- Job: the upright of a bench-mounted tool arm. A sleeve with two ball bushes turns and slides on it.
- Datum: bench, z = 0, where the upright starts.
- Base: bore 20 H7 from z = 0 to 25, with an M10 clamp screw at z = 12.5.
- Bushes: 20 mm bore, balls running directly on the upright.
- On the base stand a 14 mm collar, a 5 mm rubber ring, the 170 mm sleeve and another 5 mm rubber ring. The sleeve must travel at least 430 mm.
- Top face: carries a stop disc, clamped by a journal with a 9.98 mm pilot, 6 long, and an M8 stud that ends 20 mm down.
- Loads: 107 N m of bending with the sleeve lowest; 123 N sideways at up to z = 610.
- The top may stand at most 750 mm above the bench.
- Indoors, moved all day. 150 a year.

Balls run on the surface, so it must be hard and true. Bought induction-hardened shafting gives that. It is sawn to length, drilled in its soft core, ground to 19.96 and hard-chromed to 20 h6.

Base, collar, rings and sleeve use 219 mm. At 700 mm long, the sleeve travels 481 mm, and the top stays 50 mm under the limit.

The 20 mm diameter follows from the bushes. Bending gives 107 N m / 785 mm³ = 136 MPa, which shaft steel carries easily. Stiffness is the weaker side: 123 N at 585 mm above the base moves the column about 5 mm.

The top has a 10 mm pilot bore, 7.5 deep, so the 6 mm pilot cannot bottom. Below it is an M8 thread to 24 mm, 4 mm deeper than the stud reaches. Both ends have a 0.4 mm chamfer, which leads the bushes on.

CAD program (CadQuery, mm):

```python
"""Column."""

from math import radians, tan
import cadquery as cq

PITCH = {3: 0.5, 4: 0.7, 5: 0.8, 6: 1.0, 8: 1.25, 10: 1.5}
DRILL_POINT = tan(radians(31))  # height of a 118 degree point over its radius
COLUMN_GROUND_D, COLUMN_L, COLUMN_EDGE = 19.96, 700, 0.4
COLUMN_TAP_DEPTH, PILOT_D, PILOT_L = 24, 10, 6


def turned(points):
    """Half a section through (radius, z), revolved about z."""
    return cq.Workplane("XZ").polyline(points).close().revolve(360, (0, 0), (0, 1))


def drilled(d, depth, core=None, core_depth=None):
    """A blind hole down from z = 0 with its drill point; a thread or reamed seat has a smaller, deeper core."""
    r, deep = (core or d) / 2, core_depth or depth
    step = [(d / 2, -depth), (r, -depth)] if core else []
    return turned([(0, 0), (d / 2, 0), *step, (r, -deep), (0, -deep - r * DRILL_POINT)])


def tap_drill(d):
    return round(d - PITCH[d], 1)


def tap_drill_depth(d, depth):
    return depth + 3 * PITCH[d]


def tapped(d, depth):
    return drilled(d, depth, tap_drill(d), tap_drill_depth(d, depth))


column = (
    cq.Workplane("XY")
    .circle(COLUMN_GROUND_D / 2)
    .extrude(COLUMN_L)
    .edges("%CIRCLE")
    .chamfer(COLUMN_EDGE)
    .cut(drilled(PILOT_D, PILOT_L + 1.5).translate((0, 0, COLUMN_L)))
    .cut(tapped(8, COLUMN_TAP_DEPTH).translate((0, 0, COLUMN_L)))
)

result = column
```
